One arm of a quadcopter joins a body clamp to a motor mount and protects three motor leads with 3.5 mm bullet plugs. Measured from the craft's middle, the clamp's 16.1 mm bore runs from a shoulder at 46.85 mm to its mouth at 75, and the mount's 16.1 mm bore from its mouth at 230 to a shoulder at 256.15; upright M3 screws cross them at 60 and 239.5 mm and squeeze the arm with about 400 N. The motor, at 290 mm, lifts with 37 N. The arm should bend less than 2 mm of itself, outdoors and in damp, and 8,000 are needed a year.

The bores call for a 16 mm precision tube. With a 1 mm wall I get I = 1,331 mm⁴, so in aluminium it bends 37 × 215³ / (3 × 71,000 × 1,331) = 1.3 mm. A 1.5 mm wall would add 12 g an arm for stiffness that isn't asked for.

The cross holes lie at top and bottom, where bending is greatest. At the clamp's screw the net section sees up to 69 MPa, before the hole's own stress rise and the squeeze. That is why I take 7075-T6 and not a softer grade.

It is sawn and faced to 209 mm, which leaves 0.15 mm to each shoulder. Both 3.05 mm holes, 13 and 192.5 mm from the inner end, are drilled in one jig so that they stay parallel and the motor sits level. The 14 mm bore leaves 5.5 mm beside each screw for the plugs, and 0.3 mm chamfers spare their insulation. Black anodising keeps off corrosion.

The model, in OpenSCAD:

```openscad
// Arm tube. x runs outward from its inner end, which lies 47 mm from the craft's middle; z is up.

$fn = 96;

MOTOR_R = 290;
M3 = 3;
TUBE_D = 16;  // precision tube, h9
TUBE_WALL = 1;
TUBE_EDGE = 0.3;
CROSS_HOLE_D = M3 + 0.05;  // in tube, clamp and mount: a loose joint rolls just enough to level the motor seat
CLAMP_R = 60;  // its middle, and the arm's lock screw, from the middle of the frame
CLAMP_L = 30;
CLAMP_SEAT_L = 28;
SLEEVE_MOUTH = -60;
MOUNT_SEAT_L = 26;
CROSS_X = -50.5;
TUBE_START = CLAMP_R + CLAMP_L / 2 - CLAMP_SEAT_L;
TUBE_L = MOTOR_R + SLEEVE_MOUTH + MOUNT_SEAT_L - TUBE_START;
TUBE_HOLES = [CLAMP_R - TUBE_START, MOTOR_R + CROSS_X - TUBE_START];

eps = 0.01;

// half section of the wall, chamfered inside and out at both ends
module wall_profile() {
    ro = TUBE_D / 2;
    ri = ro - TUBE_WALL;
    polygon([
        [ri + TUBE_EDGE, 0],
        [ro - TUBE_EDGE, 0],
        [ro, TUBE_EDGE],
        [ro, TUBE_L - TUBE_EDGE],
        [ro - TUBE_EDGE, TUBE_L],
        [ri + TUBE_EDGE, TUBE_L],
        [ri, TUBE_L - TUBE_EDGE],
        [ri, TUBE_EDGE]
    ]);
}

module tube() {
    difference() {
        rotate([0, 90, 0])
            rotate_extrude()
                wall_profile();
        for (x = TUBE_HOLES)
            translate([x, 0, 0])
                cylinder(d = CROSS_HOLE_D, h = TUBE_D + 2 * eps, center = true);
    }
}

tube();
```
